The middle housing of a fanless 1.8 kW servo motor, 3,000 a year, must hold a steel stator stack, 158.25 mm across and 90 mm long, starting 27.5 mm behind the housing's front end, against 34 N m from 0 to 100 °C, and shed much of its 270 W. End brackets seat 174 mm apart with 159.95 mm spigots, 7 mm long with O-rings, each with four M8 bolts on a 180 mm circle, the first 60° above horizontal on the right, seen from the front, and then every 90°. The outline stays within 180 mm square and leaves 12 mm round bolts on the diagonals, 100 mm from the axis; on top, 89 mm above the axis, a 52 mm wide terminal base needs a flat from 120 to 172 mm behind the front end and, round 149.5 mm, four M3 screws on a 31.8 mm square, a lead passage over 22 mm wide and an M4 earth screw 19.5 mm further forward.

The section hardly needs to change along its length, so the frame is a sawn 6063-T6 extrusion. Fins 4 to 7 mm deep, flat lands and corner notches for the mounting bolts all come from the die. Only the ends, bores and holes are machined.

The stator bore is 158 mm, 0.25 mm smaller than the stack. The frame is heated and shrunk on, which both grips and cools the stack. Aluminium gains 0.0018 mm a kelvin on steel, so at 100 °C about 0.1 mm of the nominal grip remains. The wall over the stack is 6 mm at its thinnest, under the fin gaps.

Each end is bored to 160 mm, 8 mm deep, with a tapered lead-in for the O-ring. The lead window is 25 mm wide. The M3 holes are drilled 9 mm deep in a wall of at least 10 mm and stay blind, so no water follows the screws. Two grooves start 29 mm from the middle of the top and leave a 58 mm flat for the terminal base.

CAD program (CadQuery, mm):

```python
"""Frame. Z is the motor's axis and points to the front, with z = 0 at the frame's front end; Y is up.

FRAME_FRONT, STACK_FRONT and POWER_AT are counted from the motor's flange face, 20.5 mm in front of that end.
"""

import math
import cadquery as cq

LEAD = 0.5  # lead-in chamfer
PITCH = {2.5: 0.45, 3: 0.5, 4: 0.7, 6: 1, 8: 1.25}
BOLT_PCD = 180
BOLT_ANGLE = 60
BOLT_TAP, BOLT_DRILL = 18, 23
FRAME_FRONT, FRAME_L = -20.5, 174
FRAME_W, BARREL_D, TOP_LAND, SIDE_LAND = 178, 174, 107, 105
NOTCH_BLEND, EDGE_R, FIN_ROOT_R = 5, 0.6, 1.5
FIN_GAPS = [(1, 6.5, 4), (8.5, 13.5, 4), (17.5, 23.5, 5), (25.5, 32.5, 7), (34.5, 41.5, 7), (43.5, 50.5, 4.5)]  # from, to, depth
GROOVE_FROM, GROOVE_TO = 29, 38
FRAME_BORE = 155  # as extruded
SPIGOT_D = 160
SPIGOT_L = 7
WINDOW_D, TOP_WALL = 25, 14.5  # the window for the power leads, and a depth that takes it right through the wall
POWER_AT = -170
POWER_SHELL = (41, 31.8, 34.9, 30)
PEDESTAL_TAP = 8.2
PEDESTAL_DRILL = 9
EARTH_SHIFT = 19.5
STATOR_D = 158
SHEETS, SHEET_T, STACK_FRONT = 180, 0.5, -48
STACK_L = SHEETS * SHEET_T
STACK_REAR = STACK_FRONT - STACK_L


def polar(radius, angle):
    return radius * math.cos(math.radians(angle)), radius * math.sin(math.radians(angle))


def circle_of(diameter, count, first=0):
    """Evenly spaced (x, y) on a pitch circle."""
    return [polar(diameter / 2, first + k * 360 / count) for k in range(count)]


def square_of(pitch):
    return [(x * pitch / 2, y * pitch / 2) for x, y in ((1, 1), (-1, 1), (-1, -1), (1, -1))]


BOLTS = circle_of(BOLT_PCD, 4, BOLT_ANGLE)
PEDESTAL_SCREWS = square_of(POWER_SHELL[1])


def lean(depth, angle):
    """How far a drafted wall moves over its depth."""
    return abs(depth) * math.tan(math.radians(angle))


def turned(*points):
    """A profile of (r, z) points, revolved about Z."""
    return cq.Workplane("XZ").polyline(points).close().revolve(360, (0, 0, 0), (0, 1, 0))


def bore(profile):
    """All that lies between a profile and the axis."""
    return turned((0, profile[0][1]), *profile, (0, profile[-1][1]))


def tapped_hole(d, thread, drill):
    """A blind tapped hole that goes down from z = 0."""
    core = (d - PITCH[d]) / 2
    return turned((0, 0), (d / 2, 0), (d / 2, -thread), (core, -thread), (core, -drill), (0, -drill - lean(core, 20)))


def on_barrel(edge):
    c = edge.Center()
    return abs(math.hypot(c.x, c.y) - BARREL_D / 2) < 0.01


def in_groove(edge):
    return abs(edge.Center().x) < GROOVE_TO + 1


def on_land(edge):
    c = edge.Center()
    return max(abs(c.x), abs(c.y)) > FRAME_W / 2 - 0.01


def extruded_frame():
    """The extruded profile: a barrel with four lands, whose notches clear the mounting bolts."""
    grooves = (
        cq.Workplane("XY")
        .rarray(GROOVE_FROM + GROOVE_TO, 1, 2, 1)
        .rect(GROOVE_TO - GROOVE_FROM, FRAME_W)
        .extrude(-FRAME_L)
    )
    body = (
        cq.Workplane("XY")
        .rect(TOP_LAND, FRAME_W)
        .extrude(-FRAME_L)
        .cut(grooves)
        .union(cq.Workplane("XY").rect(FRAME_W, SIDE_LAND).extrude(-FRAME_L))
        .union(cq.Workplane("XY").circle(BARREL_D / 2).extrude(-FRAME_L))
    )
    body = body.edges("|Z").filter(lambda e: on_barrel(e) and not in_groove(e)).fillet(NOTCH_BLEND)
    body = body.edges("|Z").filter(lambda e: on_barrel(e) and in_groove(e)).fillet(1)
    for low, high, depth in FIN_GAPS:
        gaps = (
            cq.Workplane("XY")
            .rarray(FRAME_W, low + high, 2, 2)
            .rect(2 * depth, high - low)
            .extrude(-FRAME_L)
            .edges("|Z")
            .fillet(FIN_ROOT_R)
        )
        body = body.cut(gaps)
    body = body.edges("|Z").filter(on_land).fillet(EDGE_R)
    return body.cut(cq.Workplane("XY").circle(FRAME_BORE / 2).extrude(-FRAME_L))


FRAME_MOUTH = [(SPIGOT_D / 2 + LEAD, 0), (SPIGOT_D / 2, -1.4), (SPIGOT_D / 2, -SPIGOT_L - 1)]
STATOR_SHOULDER = STACK_REAR - FRAME_FRONT
FRAME_FRONT_BORE = [*FRAME_MOUTH, (STATOR_D / 2, -SPIGOT_L - 4), (STATOR_D / 2, STATOR_SHOULDER), (FRAME_BORE / 2 - 1, STATOR_SHOULDER)]
FRAME_REAR_BORE = [(r, -FRAME_L - z) for r, z in (*FRAME_MOUTH, (FRAME_BORE / 2 - 1, -SPIGOT_L - 4.5))]
FRAME_TOP = cq.Plane(origin=(0, FRAME_W / 2, POWER_AT - FRAME_FRONT), xDir=(0, 0, 1), normal=(0, 1, 0))

frame = extruded_frame().cut(bore(FRAME_FRONT_BORE)).cut(bore(FRAME_REAR_BORE))

bolt_hole, pedestal_hole = tapped_hole(8, BOLT_TAP, BOLT_DRILL), tapped_hole(3, PEDESTAL_TAP, PEDESTAL_DRILL)
rear_bolt_hole = bolt_hole.rotate((0, 0, 0), (1, 0, 0), 180)
for x, y in BOLTS:
    frame = frame.cut(bolt_hole.translate((x, y, 0))).cut(rear_bolt_hole.translate((x, y, -FRAME_L)))

# Lead window, blind holes for the pedestal's screws, and the earth screw's hole
frame = (
    frame.copyWorkplane(cq.Workplane(FRAME_TOP))
    .pushPoints([(0, 0)])
    .cskHole(WINDOW_D, WINDOW_D + 2 * LEAD, 90, TOP_WALL)
    .pushPoints(PEDESTAL_SCREWS)
    .eachpoint(lambda loc: pedestal_hole.val().moved(loc), True, "cut")
    .pushPoints([(EARTH_SHIFT, 0)])
    .hole(4, TOP_WALL)
)

result = frame
```
